On a drone's landing gear, this fitting joins a leg to a skid. Both are 20 mm aluminium tubes with a 1.5 wall, at right angles. Datum: the skid's axis where the leg's axis crosses it.

The skid runs straight through. The leg's end stops 12 mm from the datum. Each tube has a 3.4 cross hole, square to the plane of the two tubes: the skid's at the datum, the leg's 32 up. M3 x 35 screws with lock nuts are in stock for them.

In a 2.5 g landing on one skid, the ground pushes up with 343 N at each fitting, and the leg leans 20° out of upright, across the skid. Foam sleeves on the skid begin 33 mm from the leg's axis, and the ground is 21 below the skid's axis. It gets wet with crop chemicals and knocked about. At 1,200 a year, a tool can be paid for.

The volume pays for a mould, and a moulded tee replaces a milled block that would mostly become chips. Glass-filled nylon, PA6-GF30, takes knocks well. The sockets are cored by three slides. Glass-filled nylon would grip and score on parallel cores, so each core has 0.25° of draft a side: from 20.2 at its inner end to 20.4 at the skid's mouths and 20.5 at the leg's.

Both sockets are 20.2 at their narrowest, for drawn tube. The skid's runs through a body 44 long and 26 across, which stays 11 mm clear of the foam. The leg's is 34 deep and stops at 12, where a solid bridge carries the tube's end. Along the leg, 343 N x cos 20° = 322 N on the tube's 87 mm² gives 3.7 MPa.

The walls round the tubes are 2.6 to 2.9 thick. The bridge is only 1.9 over the top of the skid. If the leg's body ran on down to the skid's axis, the bridge would swell to about 6 at its two sides, which would sink or hold voids: a gate at one can't feed the other through the thin middle. So the leg's body starts 2.7 under its socket. That leaves a pocket above each of the skid's bosses, up to 3.7 deep and open the way the mould parts, that follows the skid's round. The thickest spot is then about 4. Beads 4 mm wide thicken the three mouths, where a leaning leg tries to spread the socket. Bosses at both cross holes bring the width to 30, which suits a 35 mm screw with its nut. Because the lean lies across the skid, the tee stays square and one mould serves every corner.

The part in CadQuery (millimetres):

```python
"""Skid tee."""

import cadquery as cq

TUBE_PLAY = 0.2
CLEAR = {3: 3.4, 4: 4.5, 5: 5.5}
LEG_D = 20
FITTING_D = 26
LEG_START = 12
TEE_L, TEE_H, TEE_BOLT, TEE_SEAT = 44, 46, 32, 15
SHOULDER_T = 2.7  # under the leg's socket, beside the skid
CORE_DRAFT = 0.00436  # 0.25 degrees a side


def socket(depth, origin, direction):
    """A tube's socket from its inner end at the origin, widening to its mouth."""
    inner = (LEG_D + TUBE_PLAY) / 2
    return cq.Workplane(
        obj=cq.Solid.makeCone(inner, inner + CORE_DRAFT * depth, depth, cq.Vector(*origin), cq.Vector(*direction))
    )


tee = cq.Workplane("XZ").circle(FITTING_D / 2).extrude(TEE_L / 2, both=True)
tee = tee.union(
    cq.Workplane("XY", origin=(0, 0, LEG_START - SHOULDER_T))  # leaves a pocket above each of the skid's bosses
    .circle(FITTING_D / 2 - 0.2)
    .extrude(TEE_H - LEG_START + SHOULDER_T)
)

# beads at the mouths
for side in (-1, 1):
    tee = tee.union(
        cq.Workplane("XZ", origin=(0, side * TEE_L / 2, 0)).circle(FITTING_D / 2 + 1).extrude(side * 4)
    )
tee = tee.union(cq.Workplane("XY", origin=(0, 0, TEE_H - 4)).circle(FITTING_D / 2 + 1).extrude(4))

for side in (-1, 1):
    for z in (0, TEE_BOLT):
        boss = cq.Solid.makeCone(4.6, 3.8, TEE_SEAT - 9, cq.Vector(side * 9, 0, z), cq.Vector(side, 0, 0))
        tee = tee.union(cq.Workplane(obj=boss))

for side in (-1, 1):  # the skid's two cores meet in the middle
    tee = tee.cut(socket(TEE_L / 2, (0, 0, 0), (0, side, 0)))
tee = tee.cut(socket(TEE_H - LEG_START, (0, 0, LEG_START), (0, 0, 1)))

tee = tee.cut(
    cq.Workplane("YZ")
    .pushPoints([(0, 0), (0, TEE_BOLT)])
    .circle(CLEAR[3] / 2)
    .extrude(TEE_SEAT, both=True)
)

result = tee
```
